- Blade's bottom anchor in a scroll saw: it moves up and down beneath the table and pinches the plain end of the blade.
- Datum: the lower of two joints, with the other 15.5 above it.
- Two arms reach in from behind, eyes 13.6 across and 9.3 wide, with a 0.5 shim each side. Their bushes, 10.4 long, are gripped end to end by M4 screws.
- Blade: 0.5 × 1.8 mm, upright, pinched 14.5 in front of the datum and 20 above it. It is put in from the front.
- It is pinched between an M5 thumb screw and an M5 set screw on one axis across the saw.
- Upward pull: 110 N.
- Table: at the top of the stroke its upper face is about 50 above the datum. It is 6 thick, and the saw tilts 45 degrees about the blade there.
- Yearly need: 2,000.

Two jaws and a fork in one piece keep the clamp square to the joints. It is die-cast in A380, light for a part that reverses at every stroke, with one slide for the fork and one for the blade's slot.

The slot is open to the front and tapers from about 2.9 mm at its mouth to 2.4 mm at its floor, so the slide can withdraw. It need not fit the blade, because the two screws meet it. Each jaw is about 6 mm thick, which gives an M5 thread more than its own diameter of length. Both jaws are tapped in one pass, so the screws face each other.

The fork is milled to 10.4 mm and has 2.3 mm cheeks. The jaws end 26 mm above the datum and are 15 mm wide. At 45 degrees of tilt they clear the table by about 6 mm.

CAD program (CadQuery, mm):

```python
"""Lower holder, drawn upside down: the origin is the lower joint, x points back, y down and z across the saw."""

import math

import cadquery as cq

ARM_PITCH = 15.5
FORK_HALF = 5.2
HOLDER_HALF = 7.5
CLAMP = (-14.5, -20)
FORK_FRONT = -7.4
SUPPORT_PIVOTS = [(0, 0), (0, -ARM_PITCH)]
DRAFT = 1.5


def outline(corners):
    """A sketch through corners (x, y) or (x, y, radius)."""
    points = [c[:2] for c in corners]
    sketch = cq.Sketch().polygon(points + points[:1])
    for x, y, radius in (c for c in corners if len(c) > 2):
        corner = cq.selectors.NearestToPointSelector((x, y, 0))
        sketch = sketch.reset().vertices(corner).fillet(radius)
    return sketch.reset()


def bores(places, d):
    return cq.Workplane("XY").pushPoints(places).circle(d / 2).extrude(50, both=True)


def holder_blank(corners):
    side = outline(corners).push(SUPPORT_PIVOTS).circle(6.7).reset().clean()
    return (
        cq.Workplane("XY")
        .placeSketch(side)
        .extrude(HOLDER_HALF, taper=DRAFT)
        .mirror("XY", union=True)
    )


def lower_holder_blank():
    return holder_blank([(-21, -26, 2), (-9, -26, 2), (-3, -20), (4, -ARM_PITCH), (4, 0), (-2, 5), (-11, 5, 3), (-11, -10, 2), (-21, -13, 2)])


def fork():
    gap = cq.Workplane("XY", origin=(FORK_FRONT, 0, 0)).box(
        20, 60, 2 * FORK_HALF, centered=(False, True, True)
    )
    return gap.union(bores(SUPPORT_PIVOTS, 4.1))


def blade_slot():
    """The lower holder's slot for the blade, open to the front."""
    back = CLAMP[0] + 2.6
    front = back - 50
    front_half = 2.5
    back_half = front_half - 50 * math.tan(math.radians(DRAFT))
    return (
        cq.Workplane("XZ")
        .polyline([(front, -front_half), (back, -back_half), (back, back_half), (front, front_half)])
        .close()
        .extrude(40, both=True)
    )


result = (
    lower_holder_blank()
    .cut(fork())
    .cut(blade_slot())
    .cut(bores([CLAMP], 5))
)
```
